Close the rod end of an oil cylinder that balances a robot arm. Oil at 170 bar surrounds the rod, which slides at up to 0.3 m/s.

Datum: the barrel's end face, z outward. The barrel has a 63 mm bore and is 82.5 mm outside; the rod is 36 mm. Four M10 studs beside the barrel, on a 100 mm circle at 45°, hold the cylinder together. Two accumulators lie alongside the barrel, and a pressure gauge and a filling valve face outward. All four have M16 × 1.5 stud ends, on a 184 mm circle at 0° and 180°, and all must share the rod-side oil. A sheet shroud of 276 mm bore is screwed on with four radial M6 at 45° and z = 40.

The cylinder hangs on overhung pins, so keep it light. Dirt and water reach the rod. 400 a year.

I make the head serve as the oil manifold too, so there are no pipes to leak. It is a disc 275.8 mm across and 54 mm thick, which also carries the shroud.

Two 10 mm bores run in from the rim to the room around the rod. The accumulator ports open straight into them, and 5 mm holes lead on to gauge and valve. Screw plugs close the rim.

A 17 mm spigot with an O-ring enters the barrel. Along the rod follow a guide ring, a rod seal and a wiper, each in a turned groove.

Oil pushes the head off with 17 MPa × 2,100 mm² = 35.7 kN, or 8.9 kN a stud. Preloaded to 15 kN, a nut presses on its seat with about 200 MPa, which calls for 7075-T6. The disc weighs about 9 kg; steel would be 25. All is turned from bar, then drilled.

The model, in FreeCAD:

```python
"""Balancer head. z = 0 is the spigot's end, so the barrel's end face, the brief's datum, lies at z = 17. BARREL_Z and DRUM_SCREW_Z count from the pivot at the cylinder's other end."""

import math
import FreeCAD as App
import Part
from FreeCAD import Vector


def polar(radius, angle):
    return radius * math.cos(math.radians(angle)), radius * math.sin(math.radians(angle))


def circle_of(count, pitch_d, start=0):
    return [polar(pitch_d / 2, start + 360 * k / count) for k in range(count)]


COARSE = {3: 0.5, 4: 0.7, 5: 0.8, 6: 1, 8: 1.25, 10: 1.5, 12: 1.75, 16: 2, 20: 2.5, 24: 3}
CLEAR = {3: 3.4, 4: 4.5, 5: 5.5, 6: 6.6, 8: 9, 10: 11, 12: 13.5, 16: 17.5, 20: 22, 24: 25}
LEAD_IN = 0.8  # chamfer on seats and turned edges
PLAY = 0.04  # comes off a spigot or a sliding shaft

GROOVE = 4.15
BARREL_BORE = 63
BARREL_Z = (85, 380)
PISTON_ROD_D = 36
HEAD_THICK = 54
BARREL_SPIGOT = 17
BARREL_SCREWS, ACCUMULATORS = circle_of(4, 100, 45), circle_of(2, 184)
DRUM_BORE = 276
DRUM_SCREW_Z, DRUM_SCREW_ANGLES = 420, (45, 135, 225, 315)


def spin(points):
    """Revolves points (radius, z) about z."""
    wire = Part.makePolygon([Vector(r, 0, z) for r, z in points + points[:1]])
    return Part.Face(wire).revolve(Vector(0, 0, 0), Vector(0, 0, 1), 360)


def hole(position, direction, d, depth, pitch=0, sink=(0, 0)):
    """A blind hole from position along direction. With a pitch it is tapped, and the depth is its thread's; sink is a counterbore's diameter and depth."""
    points = [(0, 0)]
    if sink[0]:
        points += [(sink[0] / 2, 0), (sink[0] / 2, sink[1]), (d / 2, sink[1])]
    else:
        points += [(d / 2, 0)]
    points += [(d / 2, depth)]
    drill_d, drill_depth = d, depth
    if pitch:
        drill_d, drill_depth = round(d - pitch + 0.01, 1), depth + 2 * pitch
        points += [(drill_d / 2, depth), (drill_d / 2, drill_depth)]
    points += [(0, drill_depth + 0.3 * drill_d)]
    tool = spin(points)
    tool.Placement = App.Placement(position, App.Rotation(Vector(0, 0, 1), direction))
    return tool


def radial_hole(angle, z, *sizes):
    """A hole from the head's outside towards the z axis."""
    return hole(Vector(*polar(HEAD_D / 2, angle), z), Vector(*polar(-1, angle), 0), *sizes)


HEAD_Z, HEAD_D, HEAD_LENGTH, ROD_BORE = BARREL_Z[1] - BARREL_SPIGOT, DRUM_BORE - 0.2, BARREL_SPIGOT + HEAD_THICK, PISTON_ROD_D + 0.15
# grooves (z, width, root diameter)
BARREL_SEAL = (4, GROOVE, BARREL_BORE - 5)
GUIDE_RING = (44, GROOVE, 39.1)
ROD_SEAL = (52, 6.3, 44)
WIPER = (63.5, 5, 44)
WIPER_BORE = 41.5
OIL_ROOM = (46, 41)
OIL_WAY_Z = BARREL_SPIGOT + 18
PORT_THREAD = 12


def groove(r, z, width, root):
    """Points of a groove in a turned face of radius r, upwards."""
    return [(r, z), (root / 2, z), (root / 2, z + width), (r, z + width)]


spigot_r, head_r = (BARREL_BORE - PLAY) / 2, HEAD_D / 2
room_r, rod_r, wiper_r = OIL_ROOM[0] / 2, ROD_BORE / 2, WIPER_BORE / 2

outside = [
    (spigot_r - LEAD_IN, 0),
    (spigot_r, LEAD_IN),
    *groove(spigot_r, *BARREL_SEAL),
    (spigot_r, BARREL_SPIGOT),
    (head_r - LEAD_IN, BARREL_SPIGOT),
    (head_r, BARREL_SPIGOT + LEAD_IN),
    (head_r, HEAD_LENGTH - LEAD_IN),
    (head_r - LEAD_IN, HEAD_LENGTH),
]
inside = [
    (room_r + LEAD_IN, 0),
    (room_r, LEAD_IN),
    (room_r, OIL_ROOM[1]),
    (rod_r + LEAD_IN, OIL_ROOM[1]),
    (rod_r, OIL_ROOM[1] + LEAD_IN),
    *groove(rod_r, *GUIDE_RING),
    *groove(rod_r, *ROD_SEAL),
    (rod_r, WIPER[0] - LEAD_IN),
    (rod_r + LEAD_IN, WIPER[0]),
    *groove(wiper_r, *WIPER)[1:],
    (wiper_r, HEAD_LENGTH - LEAD_IN),
    (wiper_r + LEAD_IN, HEAD_LENGTH),
]
head = spin(outside + inside[::-1])

cuts = [Part.makeCylinder(CLEAR[10] / 2, HEAD_THICK, Vector(x, y, BARREL_SPIGOT)) for x, y in BARREL_SCREWS]
for x, y in ACCUMULATORS:
    cuts.append(hole(Vector(x, y, BARREL_SPIGOT), Vector(0, 0, 1), 16, PORT_THREAD + 0.5, 1.5))
    cuts.append(hole(Vector(x, y, HEAD_LENGTH), Vector(0, 0, -1), 16, PORT_THREAD + 0.5, 1.5))
    cuts.append(hole(Vector(x, y, HEAD_LENGTH), Vector(0, 0, -1), 5, HEAD_LENGTH - OIL_WAY_Z))
for angle in (0, 180):
    cuts.append(radial_hole(angle, OIL_WAY_Z, 16, 22, 1.5, (24, 6)))
    cuts.append(radial_hole(angle, OIL_WAY_Z, 10, 116))
for angle in DRUM_SCREW_ANGLES:
    cuts.append(radial_hole(angle, DRUM_SCREW_Z - HEAD_Z, 6, 17, COARSE[6]))

for tool in cuts:
    head = head.cut(tool)

result = head
Part.show(result)
```
